A hydraulic cylinder slides a manipulator's boom in and out beside a submersible. I need the plate that anchors its rear pin; two flank the cylinder, 4 a year.

From the pin's axis:
- The steel bed it stands on has its top face 243 mm below. The bed ends 50 mm aft of the pin and runs far forward.
- A boom guide stands 135 mm forward.
- The pin is 20 mm. The plates' outer faces are 118 mm apart.
- The boom, a 60 mm square tube, slides between the plates 125 mm below the pin. The cylinder, up to 56 mm across, lies above it.

The cylinder pushes and pulls along the boom with up to 16 kN, shared equally. Works in sea water; painted steel surroundings.

Each plate takes 8 kN at the top of a 243 mm stalk, so bending governs. The pin's hole is easy: 8,000 / (2 x 14 x 12) = 24 MPa beside it.

I use 12 mm S355, laser-cut and welded to the bed. The outline runs in straight tangents from a 24 mm radius round the eye to a foot 150 mm long. Stress peaks about halfway down, where the plate is some 96 mm wide: 6 x 8,000 x 114 / (12 x 96²) = 49 MPa. At the foot it is 43 MPa.

The bed ends 50 mm behind the pin, so the foot reaches only 45 mm aft and 105 mm forward. That still leaves 30 mm to the guide.

The 20 mm hole is reamed in line with its partner after welding, since weld pull would otherwise tilt the pin.

The model, in build123d:

```python
"""Boom anchor, drawn flat about the pin's axis: x runs forward, y up.

RAIL_Z and BOOM_CYLINDER_Z are heights from the soles of the submersible's skids.
"""

import math
from build123d import *

TUBE = 80
RAIL_Z = 620
PIN_D = 20
LUG_T = 12
LUG_R = 24
BED_T = 12
BOOM_CYLINDER_Z = 915


def polar(r, angle):
    return r * math.cos(math.radians(angle)), r * math.sin(math.radians(angle))


def lug(eye, r, base, t=LUG_T, hole=PIN_D):
    """A plate on z = 0 that runs from its base points out round an eye."""
    with BuildPart() as part:
        with BuildSketch():
            Polygon(*outline_to_eye(eye, r, base), align=None)
            with Locations(eye):
                Circle(r)
                Circle(hole / 2, mode=Mode.SUBTRACT)
        extrude(amount=t)
    return part.part


def tangent_point(point, eye, r, hand):
    away = Vector(*point) - Vector(*eye)
    x, y = polar(r, math.degrees(math.atan2(away.Y, away.X) + hand * math.acos(r / away.length)))
    return eye[0] + x, eye[1] + y


def outline_to_eye(eye, r, base):
    """The base points, anticlockwise, and the tangents from their ends to an eye."""
    return [*base, tangent_point(base[-1], eye, r, 1), tangent_point(base[0], eye, r, -1)]


BED_Z = RAIL_Z + TUBE / 2 + BED_T

drop = BED_Z - BOOM_CYLINDER_Z

result = lug((0, 0), LUG_R, [(-45, drop), (105, drop)])
```
